Guides and seals a 15.875 mm chromed rod where it leaves an air cylinder at 17.2 bar. Datum: the head's front face H.

- Seat in the head: 28.575 mm bore, floor 16.7 mm behind H. Its mouth is a recess 35.5 mm across and 3.3 mm deep.
- A removable plate on H, 9.5 mm thick with a 28.85 mm hole chamfered 0.5 mm, takes the outward load of 763 N.
- Rod packing, 5/8 × 7/8 in: with its wave spring it fills 12.7 mm from the seat's floor.
- Snap-in wiper: heel 22.2 mm across and 3.2 mm wide, neck under 20 mm.
- Outer seal: a 1.78 mm cord O-ring, 25.1 mm inside.
- The NFPA pilot for this rod is 28.55 mm across, 6.35 mm beyond the plate.
- With the plate off, a fitter must draw out every rod seal by hand, over the rod.
- No side load by design; 400 a year.

If every rod seal has to come out at once, bearing, packing chamber and wiper groove belong in one cartridge. I turn it from phosphor bronze, so the body itself is the rod's bearing and needs no bush. Body, chamber and bearing are cut in one chucking, which keeps the seals true to the rod.

The bearing is 15.2 mm long and 0.05 mm over the rod, with a 2 mm grease groove halfway. The body is 28.535 mm across, 0.04 mm under its seat, so it slides out by hand.

A 34.9 mm flange, 3.2 mm thick, bears on the plate. The load is 763 N over about 258 mm², or 3 MPa.

The packing chamber is 22.2 mm across and 12.4 mm deep. The O-ring's groove lies round it, with 1.8 mm of bronze between. The nose is the 28.55 mm pilot, holds the wiper and gives the fitter something to pull.

The part in build123d (millimetres):

```python
"""Gland. The inner end is at z = 0."""

from build123d import *

stroke = 1 / 2 * IN
lead_in = 0.5
seal_edge = 0.2  # on the grooves that seals are stretched into
cap_length = 1 * IN
head_length = 1.5 * IN
retainer_length = 3 / 8 * IN
groove_chamfer = 0.3
oring_room = 1.4
oring_groove_width = 2.4
piston_length = 1.125 * IN
rod_d = 5 / 8 * IN
gland_seat_d = 1.125 * IN
gland_seat_depth = 21 / 32 * IN
gland_d = gland_seat_d - 0.04
gland_end_gap = 0.3
gland_flange_d = 1.375 * IN
gland_flange = 1 / 8 * IN
gland_groove_d = gland_seat_d - 2 * oring_room
gland_groove_z = 8
gland_nose_d = 1.124 * IN
gland_projection = 1 / 4 * IN
gland_bore = rod_d + 0.05  # the rod's bearing
grease_groove_d = 17
grease_groove_width = 2
packing_d = 7 / 8 * IN
vee_count = 3
vee_pitch = 2
male_ring_height = 1.8
female_ring_height = 3.3
spring_height = 1.6  # fitted; 2.2 free, which gives 28 N
wiper_groove_d = 22.2
wiper_groove_width = 3.2
wiper_mouth_d = 20
wiper_mouth_length = 1.4
head_x = cap_length + piston_length + stroke
retainer_x = head_x + head_length
front_x = retainer_x + retainer_length
spring_x = retainer_x - gland_seat_depth
gland_x = spring_x + gland_end_gap
vee_x = spring_x + spring_height + male_ring_height
packing_end_x = vee_x + vee_count * vee_pitch + female_ring_height
gland_length = front_x + gland_projection - gland_x
flange_z = retainer_x - gland_flange - gland_x
packing_depth = packing_end_x - gland_x
wiper_z = gland_length - wiper_mouth_length - wiper_groove_width
grease_groove_z = (packing_depth + wiper_z - grease_groove_width) / 2
ON_BASE = (Align.CENTER, Align.CENTER, Align.MIN)


def rims(part, d, z=None):
    """The round edges of diameter d, at height z if it is given."""
    edges = part.edges().filter_by(GeomType.CIRCLE).filter_by(lambda e: abs(2 * e.radius - d) < 1e-3)
    return edges if z is None else edges.filter_by(lambda e: abs(e.arc_center.Z - z) < 1e-3)


with BuildPart() as gland:
    # Body and flange
    Cylinder(gland_d / 2, flange_z, align=ON_BASE)
    with Locations((0, 0, flange_z)):
        Cylinder(gland_flange_d / 2, gland_flange, align=ON_BASE)
        # Nose
        Cylinder(gland_nose_d / 2, gland_length - flange_z, align=ON_BASE)
    chamfer(rims(gland, gland_d, 0) + rims(gland, gland_flange_d, flange_z) + rims(gland, gland_nose_d, gland_length), lead_in)
    # O-ring groove
    with BuildSketch(Plane.XY.offset(gland_groove_z)):
        Circle(gland_d)
        Circle(gland_groove_d / 2, mode=Mode.SUBTRACT)
    extrude(amount=oring_groove_width / 2, both=True, mode=Mode.SUBTRACT)
    chamfer([rim for side in (-1, 1) for rim in rims(gland, gland_d, gland_groove_z + side * oring_groove_width / 2)], seal_edge)
    # Packing chamber, and the rod's bearing with its grease groove
    Hole(gland_bore / 2)
    Cylinder(packing_d / 2, packing_depth, align=ON_BASE, mode=Mode.SUBTRACT)
    chamfer(rims(gland, packing_d, 0), lead_in)
    chamfer(rims(gland, gland_bore, packing_depth), groove_chamfer)
    with Locations((0, 0, grease_groove_z)):
        Cylinder(grease_groove_d / 2, grease_groove_width, align=ON_BASE, mode=Mode.SUBTRACT)
    # Wiper groove and mouth
    with Locations((0, 0, wiper_z)):
        Cylinder(wiper_groove_d / 2, wiper_groove_width, align=ON_BASE, mode=Mode.SUBTRACT)
        Cylinder(wiper_mouth_d / 2, gland_length, align=ON_BASE, mode=Mode.SUBTRACT)
    chamfer(rims(gland, wiper_mouth_d, gland_length), groove_chamfer)

result = gland.part
```
